This case of a hand-held rubber hardness gauge joins two stems and carries gears and a turning bezel. Datum: dial axis at the stem axis. Levels count forward, angles anticlockwise from the right.

- Stems, 90° and 270°: 8 mm bores, 6.5 mm long, under flat 10 mm seats 26.8 mm out.
- Main plate, level 9.5: 53 mm recess, 2 mm pin at 270°, M2 at 135°, 225°, 315°.
- Cover, level -6: M2 at 45°, 135°, 225°, 315°.
- Slotted guide, level -3: M2 in 6.5 mm pockets at 63°, 117°.
- Pin and M2 holes: radius 23 mm.
- Bezel: 57.9 mm seat, levels 8.5 to 13.2; 56.2 mm groove, 11 to 12.2.
- Bezel lock, 45°: M3 at level 4.5, 2 mm hole at -0.8, from radius 27.5 mm.
- Gears: 39 mm clear circle.
- 12.5 N push, stem to stem; talc dust; 8,000 a year.

The brief asks for many seats round two crossing axes, 8,000 times a year. Cut from bar, over half the blank would become chips, so I die-cast the case in zinc with its lugs and stem bosses in place. Bezel seat, groove and recess are turned afterwards, and the holes drilled and tapped.

The wall is 2.2 mm just behind the bezel's seat, and 1.5° of draft frees the core. Between recess and bezel groove the ring is (56.2 - 53) / 2 = 1.6 mm thick. It is thinnest aslant, from the recess's corner to the shoulder behind the bezel's seat, 1 mm out and 1 mm back: √(1² + 1²) = 1.4 mm. Outside the guide's pockets the wall is thinner still: 27.5 - 23 - 6.5 / 2 = 1.25 mm.

The bosses are 11 mm wide, which leaves 1.5 mm beside each 8 mm bore. They end about 20 mm from the dial axis, outside the gears' circle. Lugs 5 mm wide leave 1.5 mm round the M2 screws.

The lug at 45° takes no plate screw. Its drilling would reach from level 9.5 down to 3.2 and break into the M3 hole, which lies between 3.0 and 6.0.

CAD program (CadQuery, mm):

```python
"""Case."""

from math import cos, hypot, radians, sin
import cadquery as cq

EDGE = 0.3
COARSE = {2: 0.4, 3: 0.5}
SCREW_D = 2
TAP_DEPTH = 5.5
DOG_D = 1
PIN_D = 2
PIN_L = 6
CASE_BACK, GUIDE_SEAT, PLATE_SEAT, CASE_FRONT = -6, -3, 9.5, 13.2
BEZEL_BACK = 8.5
BEZEL_SCREW_LEVEL = 11.7
LOCK_LEVEL = 4.5
CASE_D, ROOM_D, RECESS_D = 55, 50.6, 53
CASE_DRAFT, CASE_FILLET = 1.5, 1.2
GROOVE_D, GROOVE_W, BEZEL_PLAY = 56.2, 1.2, 0.1
GROOVE_FRONT = BEZEL_SCREW_LEVEL + DOG_D / 2
BOSS_R, BOSS_W = 20.3, 11
SEAT_R, SEAT_D, STEM_HOLE = 26.8, 10, 8
LUG_R, LUG_D, GUIDE_LUG_FRONT, GUIDE_POCKET_D = 23, 5, 1.5, 6.5
COVER_ANGLES, GUIDE_ANGLES = (45, 135, 225, 315), (63, 117)
PLATE_ANGLES = COVER_ANGLES[1:]
PLATE_PIN_AT = (0, -LUG_R)
BEZEL_BORE = 58
LOCK_ANGLE = 45
LOCK_THREAD = 3
LOCK_L = 9
SHOE_T = 0.8
SHOE_HEEL = -4.9
TONGUE_HOLE = 2
TONGUE_HOLE_L = 2
TONGUE_LEVEL = LOCK_LEVEL + SHOE_HEEL - SHOE_T / 2


def polar(r, angle):
    return (r * cos(radians(angle)), r * sin(radians(angle)))


def lugs(angles):
    return [polar(LUG_R, a) for a in angles]


def lug_slots(angles, level):
    """The outlines of lugs that reach from the case's outside to their screws."""
    slots = cq.Workplane("XY", origin=(0, 0, level))
    for angle in angles:
        middle = polar((CASE_D / 2 + LUG_R) / 2, angle)
        slots = slots.pushPoints([middle]).slot2D(CASE_D / 2 - LUG_R + LUG_D, LUG_D, angle)
    return slots


def radial(angle, r, z):
    """A plane at radius r and height z that looks outward."""
    return cq.Plane(origin=(*polar(r, angle), z), xDir=(0, 0, 1), normal=(*polar(1, angle), 0))


def drill_depth(thread, depth):
    return depth + 2 * COARSE[thread]


def drilled_hole(d, depth):
    """The room of a blind hole that goes down from z = 0."""
    return (
        cq.Workplane("XZ")
        .polyline([(0, 0), (d / 2, 0), (d / 2, -depth), (0, -depth - 0.3 * d)])
        .close()
        .revolve(360, (0, 0, 0), (0, 1, 0))
    )


def tapped_hole(thread, depth):
    thread_room = cq.Workplane("XY").circle(thread / 2).extrude(-depth)
    return drilled_hole(thread - COARSE[thread], drill_depth(thread, depth)).union(thread_room)


def case_room():
    """The cored inside of the case, drafted from the plate's seat to the back; the guide's lugs stand only in its rear half."""
    bosses = (
        cq.Workplane("XY", origin=(0, 0, PLATE_SEAT))
        .pushPoints([(0, BOSS_R + BOSS_W / 2), (0, -BOSS_R - BOSS_W / 2)])
        .rect(BOSS_W, BOSS_W)
        .extrude(-1)
        .edges("|Z")
        .fillet(CASE_FILLET / 2)
    )
    room = (
        cq.Workplane("XY", origin=(0, 0, PLATE_SEAT))
        .circle(ROOM_D / 2)
        .extrude(-1)
        .cut(bosses)
        .cut(lug_slots(COVER_ANGLES, PLATE_SEAT).extrude(-1))
        .faces(">Z")
        .wires()
        .toPending()
        .offset2D(-CASE_FILLET)
        .offset2D(CASE_FILLET)
        .extrude(CASE_BACK - PLATE_SEAT, combine=False, taper=CASE_DRAFT)
    )
    guide_lugs = lug_slots(GUIDE_ANGLES, GUIDE_LUG_FRONT).extrude(
        CASE_BACK - GUIDE_LUG_FRONT - 1, taper=-CASE_DRAFT
    )
    # the upright edges where the guide's lugs meet the wall
    return (
        room.cut(guide_lugs)
        .edges()
        .filter(
            lambda e: 1 < e.BoundingBox().zlen < 10
            and hypot(e.Center().x, e.Center().y) > LUG_R + 1
        )
        .fillet(CASE_FILLET / 2)
    )


seat_r, groove_back = (BEZEL_BORE - BEZEL_PLAY) / 2, GROOVE_FRONT - GROOVE_W
case = (
    cq.Workplane("XZ")
    .polyline([
        (0, CASE_BACK),
        (CASE_D / 2 - EDGE, CASE_BACK),
        (CASE_D / 2, CASE_BACK + EDGE),
        (CASE_D / 2, BEZEL_BACK),
        (seat_r - EDGE, BEZEL_BACK),
        (seat_r, BEZEL_BACK + EDGE),
        (seat_r, groove_back),
        (GROOVE_D / 2, groove_back),
        (GROOVE_D / 2, GROOVE_FRONT),
        (seat_r, GROOVE_FRONT),
        (seat_r, CASE_FRONT - EDGE),
        (seat_r - EDGE, CASE_FRONT),
        (RECESS_D / 2 + EDGE, CASE_FRONT),
        (RECESS_D / 2, CASE_FRONT - EDGE),
        (RECESS_D / 2, PLATE_SEAT),
        (0, PLATE_SEAT),
    ])
    .close()
    .revolve(360, (0, 0, 0), (0, 1, 0))
    .cut(case_room())
)

for angle in (90, 270):
    stem = cq.Workplane(radial(angle, CASE_D / 2, 0))
    case = case.cut(stem.circle(STEM_HOLE / 2).extrude(-STEM_HOLE))
    seat = cq.Workplane(radial(angle, CASE_D / 2, 0))
    case = case.cut(seat.circle(SEAT_D / 2).extrude(SEAT_R - CASE_D / 2))

lock = cq.Workplane(radial(LOCK_ANGLE, CASE_D / 2, LOCK_LEVEL)).circle(LOCK_THREAD / 2).extrude(-LOCK_L)
tongue_at = radial(LOCK_ANGLE, CASE_D / 2, TONGUE_LEVEL).location
case = case.cut(lock).cut(drilled_hole(TONGUE_HOLE, TONGUE_HOLE_L).val().moved(tongue_at))

case = case.cut(drilled_hole(PIN_D, PIN_L / 2 + EDGE).translate((*PLATE_PIN_AT, PLATE_SEAT)))

guide_pockets = (
    cq.Workplane("XY", origin=(0, 0, GUIDE_SEAT))
    .pushPoints(lugs(GUIDE_ANGLES))
    .circle(GUIDE_POCKET_D / 2)
    .extrude(CASE_BACK - GUIDE_SEAT)
)
case = case.cut(guide_pockets)

for angles, level, flip in ((PLATE_ANGLES, PLATE_SEAT, 0), (COVER_ANGLES, CASE_BACK, 180), (GUIDE_ANGLES, GUIDE_SEAT, 180)):
    screw_hole = tapped_hole(SCREW_D, TAP_DEPTH).rotate((0, 0, 0), (1, 0, 0), flip)
    for x, y in lugs(angles):
        case = case.cut(screw_hole.translate((x, y, level)))

result = case
```
